- Starboard tail fin of a drone. It steadies the aircraft in yaw, and its lower point is also a rear landing foot.
- Datum: x aft, z up from the chord plane; the fin stands at y 331.
- Wing: surfaces supplied; its trailing edge there is at x 582.
- Hard point inside the wing: two M3 threads facing down at x 482 and 515, starting at z -5. Its bearing walls are 13 mm apart and end at x 575.
- Foot: a 32 × 14 mm foam pad, 12 mm thick, centred at x 713. The ground is at z -172.
- Landing at 1 m/s: 47 N up at the foot, sometimes with a sideways share.
- The rear propeller sweeps out to y 229.
- Replaceable after a hard landing. Sixty of this hand yearly.

The foot lies 131 mm behind the trailing edge, so I let the fin grip the wing. It is slotted, slides on from behind, and joins up behind the trailing edge. Two screws from below hold it. If it levers about x 575 with no help from its upper half, 47 N at the foot pulls the front screw with about 49 N, which an M3 insert can carry.

A solid fin would be heavy, and a moulded pair of halves needs tools. Sintered PA12 gives a hollow fin in one piece, with 0.9 mm walls up to 14 mm apart. Such thin walls would buckle alone, so eight 0.8 mm webs, 22 to 33 mm apart, tie them to each other and to the 8.4 mm screw bosses.

A 4 mm hole in the sole lets the powder out under the webs, and the foam pad covers it. The sole is 32 × 14 mm to match the pad. A full-rate landing with sideways drift remains its estimated limit and needs a test.

CAD program (CadQuery, mm):

```python
"""Fin."""

import math
import cadquery as cq

CHORD_Z = 172  # chord plane above the floor
HALF_SPAN = 1000
JOINT_Y = 375
BOOM_Y = 331
NOSE_X, LEAD_SWEEP, NOSE_ROUND = -25, 28.5, 6
TAIL_X, TRAIL_SWEEP, TAIL_ROUND, TRAIL_HALF = 505, 13.1, 20, 1.4
TIP_ROWS = [(870, 0), (905, 2), (935, 10), (960, 30), (979, 62), (991, 105), (997, 150), (HALF_SPAN, 205)]  # y, how far the leading edge falls back
WING_ROWS = [(0, 88, 0.43, 0.54, 1.55, 58, 0.32), (65, 85, 0.41, 0.63, 1.7, 53, 0.33), (110, 76, 0.40, 0.71, 1.8, 43, 0.34),
             (160, 58, 0.38, 0.73, 1.8, 31, 0.34), (220, 42, 0.34, 0.67, 1.8, 21, 0.33), (290, 31, 0.28, 0.59, 1.8, 17, 0.31),
             (JOINT_Y, 27, 0.25, 0.52, 1.75, 16, 0.30), (870, 17, 0.27, 0.52, 1.5, 9, 0.30), (935, 14, 0.28, 0.52, 1.4, 7.5, 0.30),
             (979, 8.5, 0.32, 0.52, 1.3, 5, 0.32), (997, 3.5, 0.38, 0.5, 1.2, 2.8, 0.38), (HALF_SPAN, 1.6, 0.4, 0.5, 1.2, 1.6, 0.4)]
BELLY_NOSE, BELLY_REFLEX = 0.5, 1.4
HALF_STATIONS = (5, 12, 23, 41, 65, 88, 110, 135, 160, 190, 222, 256, 290, 325, 360, 390, 410)
BODY_STATIONS = (*(-y for y in HALF_STATIONS[::-1]), 0, *HALF_STATIONS)
CHORD_POINTS = 16
BOND = 0.14
FIN_ROWS = [(-158, 700, 7), (-120, 655, 8), (-80, 600, 10), (-45, 535, 12), (-25, 470, 14), (-11, 425, 15), (5, 386, 16), (22, 371, 16),
            (33, 384, 15), (41, 400, 13.3), (47, 420, 11), (51, 441, 8.3), (54, 470, 4.5), (55.3, 495, 1.8)]
FIN_STATIONS = (-158, -138, -118, -98, -80, -64, -50, -39, -30, -23, -17, -13, -9, -5, 0, 6, 12, 17, 22, 27, 32, 37, 41, 44.5, 47.5, 50, 52, 53.5, 54.6, 55.3)
FIN_NOTCH, FIN_SWEEP, FIN_EDGE, FIN_WALL = (653.5, -11), 26, 1.6, 0.9
FIN_SCREW_X = (482, 515)
FIN_SEAT_Z = -15
FIN_BRACES = [*[(x, -40, 0) for x in FIN_SCREW_X], (540, -35, 0), (562, -46, 0), (586, -58, 20), (612, -72, 10), (640, -93, -10), (668, -114, -55)]
FIN_BRACE, SOLE_HOLE_X, SOLE_HOLE = 0.8, 708, 4  # the powder is blown out under the webs' feet, from a hole that the buffer covers
SOLE_X, SOLE_SIZE, FIN_BUFFER_H = 713, (32, 14), 12


def cos(a):
    return math.cos(math.radians(a))


def tan(a):
    return math.tan(math.radians(a))


def steps(a, b, n):
    return [a + (b - a) * k / n for k in range(n + 1)]


def between(rows, at):
    """A table's row at any station, on curves that pass through its rows and never overshoot them."""
    rates = [[(v - u) / (b[0] - a[0]) for u, v in zip(a, b)] for a, b in zip(rows, rows[1:])]
    first = rates[0] if rows[0][0] else [1] + [0] * len(rows[0])  # level on the centreline
    slopes = [first, *([2 * p * q / (p + q) if p * q > 0 else 0 for p, q in zip(a, b)] for a, b in zip(rates, rates[1:])), rates[-1]]
    k = min(max(sum(r[0] <= at for r in rows) - 1, 0), len(rows) - 2)
    h = rows[k + 1][0] - rows[k][0]
    t = (at - rows[k][0]) / h
    return [(1 + 2 * t) * (1 - t) ** 2 * a + t * (1 - t) ** 2 * h * p + t * t * (3 - 2 * t) * b + t * t * (t - 1) * h * q
            for a, b, p, q in zip(rows[k], rows[k + 1], slopes[k], slopes[k + 1])][1:]


def lead(y):
    return NOSE_X + tan(LEAD_SWEEP) * math.hypot(y, NOSE_ROUND) + (between(TIP_ROWS, abs(y))[0] if abs(y) > TIP_ROWS[0][0] else 0)


def trail(y):
    return TAIL_X + tan(TRAIL_SWEEP) * math.hypot(y, TAIL_ROUND)


def wing_row(y):
    return between(WING_ROWS, abs(y))


def aerofoil(s, high, at, nose, reflex, edge):
    """Height of a reflexed section at the fraction s of its chord."""
    if s < at:
        return high * (1 - (1 - max(s, 0) / at) ** 2) ** nose
    u = (s - at) / (1 - at)
    return edge + (high - edge) * (1 - reflex * u * u + (reflex - 1) * u ** 3)


def height(x, y, side):
    crown, at, nose, reflex, belly, belly_at = wing_row(y)
    shape = (crown, at, nose, reflex) if side > 0 else (belly, belly_at, BELLY_NOSE, BELLY_REFLEX)
    return aerofoil((x - lead(y)) / (trail(y) - lead(y)), *shape, TRAIL_HALF)


def normal(x, y, side, step=0.01):
    dx, dy = height(x + step, y, side) - height(x - step, y, side), height(x, y + step, side) - height(x, y - step, side)
    return cq.Vector(-dx, -dy, 2 * step * side).normalized()


def side_points(y, side, depth):
    """One side of the section at y, from the leading edge aft."""
    a, b = lead(y), trail(y)
    points = [cq.Vector(a + depth * min(math.hypot(1, (lead(y + 0.01) - a) / 0.01), 16), y, 0)]
    for k in range(1, CHORD_POINTS + 1):
        x = a + (b - a) * (1 - cos(90 * k / CHORD_POINTS))
        n = normal(x, y, side)
        reach = depth / max(1 - n.y ** 2, 0.1)
        x_in = b - depth if k == CHORD_POINTS else max(x - reach * n.x, points[0].x + 0.6 * (x - a))
        points.append(cq.Vector(x_in, y, side * max(height(x, y, side) - reach * abs(n.z), min(0.35, 0.5 * height(x, y, side)))))
    return points


def closed(points):
    """A wire of the curve through these points, its ends joined by a line."""
    curve = cq.Edge.makeSpline(points, parameters=list(range(len(points))))
    return cq.Wire.assembleEdges([curve, cq.Edge.makeLine(curve.endPoint(), curve.startPoint())])


def hull(depth=0.0):
    """The centre body as a solid, or the room so deep inside it."""
    return cq.Solid.makeLoft([closed(side_points(y, 1, depth)[::-1] + side_points(y, -1, depth)[1:]) for y in BODY_STATIONS])


def block(x, y, z):
    """A box between three pairs of coordinates."""
    return cq.Solid.makeBox(x[1] - x[0], y[1] - y[0], z[1] - z[0], cq.Vector(x[0], y[0], z[0]))


def rod(d, a, b):
    a, b = cq.Vector(a), cq.Vector(b)
    return cq.Solid.makeCylinder(d / 2, (b - a).Length, a, b - a)


def fin_section(z, wall=0.0):
    rows = [between(FIN_ROWS, z + d) for d in (-wall, wall)]
    nose, thick = max(r[0] for r in rows) + 2.5 * wall, min(r[1] for r in rows) - 2 * wall
    end = FIN_NOTCH[0] + tan(FIN_SWEEP) * math.hypot(z - FIN_NOTCH[1], 2)
    chord, edge = (end - nose) * (0.97 if wall else 1), FIN_EDGE / 2 - 0.6 * wall
    half = [(nose + chord * s, aerofoil(s, thick / 2, 0.3, 0.55, 1.4, edge)) for s in (1 - cos(a) for a in steps(0, 90, 10))]
    return closed([cq.Vector(x, BOOM_Y + y, z) for x, y in half[::-1]] + [cq.Vector(x, BOOM_Y - y, z) for x, y in half[1:]])


def make_fin():
    outside = cq.Solid.makeLoft([fin_section(z) for z in FIN_STATIONS])

    room = cq.Workplane(obj=cq.Solid.makeLoft([fin_section(z, FIN_WALL) for z in (-150, -144, *FIN_STATIONS[1:-2])]))
    for x in FIN_SCREW_X:
        room = room.cut(rod(8.4, (x, BOOM_Y, -60), (x, BOOM_Y, 0)))
    for x in (470, 560):  # webs
        room = room.cut(block((x, x + 1), (0, JOINT_Y), (0, 60)))
    for x, foot, top in FIN_BRACES:
        room = room.cut(block((x - FIN_BRACE / 2, x + FIN_BRACE / 2), (0, JOINT_Y), (foot, top)))

    fin = cq.Workplane(obj=outside).cut(room)
    fin = fin.cut(hull(-BOND))  # it slides over the trailing edge
    for x in FIN_SCREW_X:
        fin = fin.cut(rod(3.4, (x, BOOM_Y, -60), (x, BOOM_Y, 0)))
        fin = fin.cut(rod(6.2, (x, BOOM_Y, -60), (x, BOOM_Y, FIN_SEAT_Z)))

    sole = (
        cq.Workplane("XY", origin=(SOLE_X, BOOM_Y, FIN_BUFFER_H - CHORD_Z))
        .slot2D(*SOLE_SIZE)
        .extrude(CHORD_Z - FIN_BUFFER_H + FIN_ROWS[0][0] + 0.5)
    )
    return fin.union(sole).cut(rod(SOLE_HOLE, (SOLE_HOLE_X, BOOM_Y, -CHORD_Z), (SOLE_HOLE_X, BOOM_Y, FIN_STATIONS[1] - 10)))


result = make_fin()
```
